- Job: the finger grip of a quarter-turn latch that holds the battery canopy of a survey drone. It turns a cam under the canopy and shows from a distance whether the latch is shut.
- Datum: the latch axis, with z = 0 on the canopy's outer skin.
- Canopy: a 6.3 mm hole through a boss 13 mm across, with faces at z +0.3 and -1.8.
- Seal: a 6 x 1.5 mm O-ring round the shaft, between the boss and the cam's hub at z -3.
- Cam: its pocket is 6.2 mm round with flats 4.8 mm apart, 2.6 mm deep from z -3. A 2.4 mm hole on the axis opens at its underside, z -7.4.
- Motion: 90° between stops in the canopy. Fingers may twist with 0.2 N m against a stop.
- Air: up to 30 m/s from the front when shut. Sun and drizzle.
- 60 a year.

The knob must pass a twist through a small hole and tell the crew at a glance that the canopy is shut. I sinter it in PA12 and paint it black, because grip, cap and shaft then come as one piece without tooling.

The grip is a 5 mm thick fin, 24 mm long. When shut it lies along the airflow and rises from 2.5 mm at the front to 14 mm at the back; when open it stands across. A 12 mm disc under it covers the hole.

The 6 mm stem has 0.15 mm of play all round in the canopy and carries the O-ring. Below z -3 it has two flats 4.6 mm apart and 2.4 mm long, so it stops short of the pocket's floor. At 0.2 N m each presses on the cam with about 78 N over 4.6 mm², or 17 MPa on average, which PA12 bears. A 1.7 mm bore up the axis takes a 2.2 mm tapping screw from below, which holds the cam on.

The model, in FreeCAD:

```python
"""Latch knob."""

import FreeCAD as App
import Part
from FreeCAD import Vector

PAD_UP = 0.3
LATCH_FIN = 14
LATCH_HUB = -3


def peg(d, a, b):
    a, b = Vector(*a), Vector(*b)
    return Part.makeCylinder(d / 2, (b - a).Length, a, b - a)


knob = Part.makeCylinder(6, 1.5, Vector(0, 0, PAD_UP))

points = [(-12, PAD_UP + 0.3), (11, PAD_UP + 0.3), (12, LATCH_FIN), (8, LATCH_FIN), (-12, 2.5)]
profile = Part.makePolygon([Vector(x, -2.5, z) for x, z in points + points[:1]])
fin = Part.Face(profile).extrude(Vector(0, 5, 0))
knob = knob.fuse(fin).removeSplitter()

# stem with two flats
stem = Part.makeCylinder(3, PAD_UP - LATCH_HUB, Vector(0, 0, LATCH_HUB))
knob = knob.fuse(stem).removeSplitter()
flats = Part.makeCylinder(3, 2.4, Vector(0, 0, LATCH_HUB - 2.4)).common(
    Part.makeBox(8, 4.6, 2.4, Vector(-4, -2.3, LATCH_HUB - 2.4))
)
knob = knob.fuse(flats).removeSplitter()

knob = knob.cut(peg(1.7, (0, 0, -6), (0, 0, 3))).removeSplitter()

result = knob
Part.show(result)
```
